- Sits between two module ports stacked belly to belly; gives both modules their resting face and their latch.
- Datum: x from the cage's rear (mouths at 62.5), y from the column's centre, z from mid-height.
- Resting faces at z ±3.4. Modules have 0.4 of play in height and 0.225 to each side.
- Latch post 0.65 high, 2.65 wide at its holding face and narrowing rearwards over 2.6; that face is at x 60.2 when latched. Pull 90 N, 100 matings. The module's own release pushes the latch off the post from the front.
- Walls 0.25 thick at y ±7.0 have slits 2.1 x 0.4 at z ±3.25, 1.4 before and behind x 20, 32, 44 and 56. One wall is fastened to this piece beforehand; the other slides on sideways. The next columns' tabs also come through.
- A connector face at x 14.6 carries spring rails at y ±5.55 to 6.05, which need 0.55 and must be kept from falling forward.
- Air holes at most 3. Two per cage: 400,000 a year.

Both resting faces and both latches come from one strip of nickel silver 0.25, stamped and folded into a U whose web faces the mouths. The hollow gives the latches room to move.

Each latch is a tongue 5.1 wide, 13.5 from root to holding edge, about 1 N/mm. It is set 0.6 into the port, so it still follows a module that rides 0.4 off the plate. The hole is 3.2 wide, which admits the post with the module fully to one side. A 50 degree lip leads the post over; windows of 5.0 x 1.4 in the web let post and release through.

At 90 N the strips beside the hole carry 90 / (1.9 x 0.25) = 190 MPa. The short bar in front of the hole is the weak place and needs a pull test.

One side has short rounded keys that slide into slits; the other has eight tabs, folded over the wall. Notches in the rear corners catch the spring rails.

CAD program (FreeCAD, mm):

```python
"""Inner separator. Its eight tabs on the -y side are clinched over a divider, inside the next channel"""

from math import cos, radians, sin, tan

import FreeCAD as App
import Part
from FreeCAD import Vector

T, R = 0.25, 0.25  # sheet, inside radius
LENGTH, HEIGHT = 62.5, 25.2
PORT_W, PORT_H = 14.0, 8.95
MID = HEIGHT / 2
BELLY = MID - T - PORT_H  # from mid-height to the belly side of a port
PLATE = BELLY - T / 2  # and to the middle of a separator plate
EDGE = T + R
SET_R, TAB_LEAD = 0.8 * T, 0.2  # inside radius of a clinched tab, and the chamfer that leads it in
VENT, VENT_SPREAD = 2.0, 3.8
FLOOR_VENTS, FLOOR_VENT_STEP = 39.2, 5.7
FLOOR_REAR = 14.6
SIDE_REACH = 1.1
KEYS, KEY_STAGGER, KEY_TAB_W, KEY_TAB_L = [20, 32, 44, 56], 1.4, 2.0, 0.9  # separator tabs in the dividers
LATCH_EDGE = LENGTH - 2.3
TONGUE_ROOT, TONGUE_W, TONGUE_GAP = LATCH_EDGE - 13.5, 5.1, 0.3
TONGUE_SET = 0.6  # into the port, so that it follows a module through its 0.4 of play
LATCH_HOLE = (3.2, 0.7, 0.9, 3.3)  # front width, the length that keeps it, rear width, whole length
LIP_X, LIP_L, LIP_ANGLE, LIP_CORNER = LATCH_EDGE + 0.85, 0.95, 50, 0.6  # the flat bar before the hole bears the post; the lip ends behind the web's bend line
WEB_WINDOW_W, WEB_WINDOW_H = 5.0, 1.4  # lets the post and the module's release through
FACE = FLOOR_REAR
NOSE_W = 11.0
RAIL_Y = NOSE_W / 2 + 0.05
RAIL_ROOM = 0.55  # between the housing's face and the separator's rear corners

X, Y, Z = Vector(1, 0, 0), Vector(0, 1, 0), Vector(0, 0, 1)


def outline(corners, radii):
    """A flat face from its corners, each rounded to its radius, or sharp where that is 0."""
    edges, ends = [], []
    for i, (p, r) in enumerate(zip(corners, radii)):
        start = end = p
        if r:
            a = (corners[i - 1] - p).normalize()
            b = (corners[(i + 1) % len(corners)] - p).normalize()
            half = a.getAngle(b) / 2
            start, end = p + a * (r / tan(half)), p + b * (r / tan(half))
            middle = p + (a + b).normalize() * (r / sin(half) - r)
            edges.append(Part.Arc(start, middle, end).toShape())
        ends.append((start, end))
    for a, b in zip(ends, ends[1:] + ends[:1]):
        edges.append(Part.makeLine(a[1], b[0]))
    return Part.Face(Part.Wire(Part.sortEdges(edges)[0]))


def section(across, points, r=R):
    """Bent sheet seen edge on, from the corners of its middle line."""
    normals = [across.cross(b - a).normalize() for a, b in zip(points, points[1:])]
    mitres = [(a + b) * (T / 2 / (1 + a.dot(b))) for a, b in zip(normals[:1] + normals, normals + normals[-1:])]
    left = [p + m for p, m in zip(points, mitres)]
    right = [p - m for p, m in zip(points, mitres)]
    turns = [a.cross(b).dot(across) > 0 for a, b in zip(normals, normals[1:])]
    left_radii = [0] + [r if turn else r + T for turn in turns] + [0]
    right_radii = [0] + [r + T if turn else r for turn in turns] + [0]
    return outline(right + left[::-1], right_radii + left_radii[::-1])


def strip(across, points, width, r=R):
    """A bent tab, centred on the plane of its section."""
    return section(across, points, r).translated(across * (-width / 2)).extrude(across * width)


def clinch(root, face, reach, width):
    """A tab of the upper plate that goes out through a sheet on the -y side and is folded down over its face."""
    fold = -(face + T / 2)
    tab = strip(X, [Vector(0, -root, PLATE), Vector(0, fold, PLATE), Vector(0, fold, PLATE - reach)], width, r=SET_R)
    end = min(tab.Faces, key=lambda f: f.CenterOfMass.z)
    return tab.makeChamfer(TAB_LEAD, [e for e in end.Edges if e.Length < 2 * T])


def tongue():
    """The latch of the upper plate: a leaf that leans into the port, with a hole for the post and a lip that leads it in."""
    knee = TONGUE_ROOT + 0.5
    crest = PLATE + TONGUE_SET * (LIP_X - knee) / (LATCH_EDGE - knee)
    lip = Vector(LIP_X + LIP_L * cos(radians(LIP_ANGLE)), 0, crest - LIP_L * sin(radians(LIP_ANGLE)))
    wide, straight, narrow, long = LATCH_HOLE
    edge = [(LATCH_EDGE, wide / 2), (LATCH_EDGE - straight, wide / 2), (LATCH_EDGE - long, narrow / 2)]
    leaf = strip(Y, [Vector(TONGUE_ROOT, 0, PLATE), Vector(knee, 0, PLATE), Vector(LIP_X, 0, crest), lip], TONGUE_W)
    end = max(leaf.Faces, key=lambda f: f.CenterOfMass.x)
    leaf = leaf.makeChamfer(LIP_CORNER, [e for e in end.Edges if e.Length < 2 * T])
    corners = [Vector(x, y, 0) for x, y in edge + [(x, -y) for x, y in edge[::-1]]]
    hole = outline(corners, [0.2] * len(corners)).extrude(Z * MID)
    return leaf.cut(hole)


def channel(neighbours):
    """A U about mid-height with a latch in each plate, keys on its +y side, and notches for its neighbours' tabs"""
    half, front = PORT_W / 2, LENGTH - T / 2
    body = strip(
        Y,
        [Vector(FACE, 0, PLATE), Vector(front, 0, PLATE), Vector(front, 0, -PLATE), Vector(FACE, 0, -PLATE)],
        PORT_W,
    )
    cuts, keys = [], []
    for s in (-1, 1):
        low = min(s * BELLY, s * (BELLY - WEB_WINDOW_H))

        def window(x, y, length, width):
            """A cut through the plate, centred on x and y."""
            return Part.makeBox(length, width, WEB_WINDOW_H, Vector(x - length / 2, y - width / 2, low))

        tongue_end = LENGTH - EDGE - 0.1
        cuts.append(
            window((TONGUE_ROOT + tongue_end) / 2, 0, tongue_end - TONGUE_ROOT, TONGUE_W + 2 * TONGUE_GAP)
        )
        cuts.append(window((TONGUE_ROOT + LENGTH) / 2, 0, LENGTH - TONGUE_ROOT, WEB_WINDOW_W))
        for x in (FLOOR_VENTS - 2 * FLOOR_VENT_STEP, FLOOR_VENTS):
            for y in (-VENT_SPREAD, VENT_SPREAD):
                cuts.append(Part.makeCylinder(VENT / 2, WEB_WINDOW_H, Vector(x, y, low)))
        for x in KEYS:
            for y in neighbours:
                cuts.append(window(x - s * y * KEY_STAGGER, y * half, KEY_TAB_W + 0.4, 2 * KEY_TAB_L - 0.2))
        # the kick-out spring's rails are caught here
        for y in (-1, 1):
            cuts.append(
                window(FACE + RAIL_ROOM / 2, y * (RAIL_Y - 0.2 + half) / 2, RAIL_ROOM, half - (RAIL_Y - 0.2))
            )
        for x in KEYS:
            centre = Vector(x + s * KEY_STAGGER, half, s * PLATE - T / 2)
            corners = [
                centre + Vector(i * KEY_TAB_W / 2, j * KEY_TAB_L, 0)
                for i, j in ((-1, -1), (1, -1), (1, 1), (-1, 1))
            ]
            keys.append(outline(corners, [0.4] * 4).extrude(Z * T))
    for tool in cuts:
        body = body.cut(tool)
    latch = tongue()
    return body.multiFuse(keys + [latch, latch.mirror(Vector(), Z)]).removeSplitter()


upper = clinch(PORT_W / 2, PORT_W / 2 + T, SIDE_REACH, KEY_TAB_W)
lower = upper.mirror(Vector(), Z)
tabs = []
for x in KEYS:
    tabs.append(upper.translated(Vector(x - KEY_STAGGER, 0, 0)))
    tabs.append(lower.translated(Vector(x + KEY_STAGGER, 0, 0)))
result = channel(neighbours=(-1, 1)).multiFuse(tabs).removeSplitter()
Part.show(result)
```
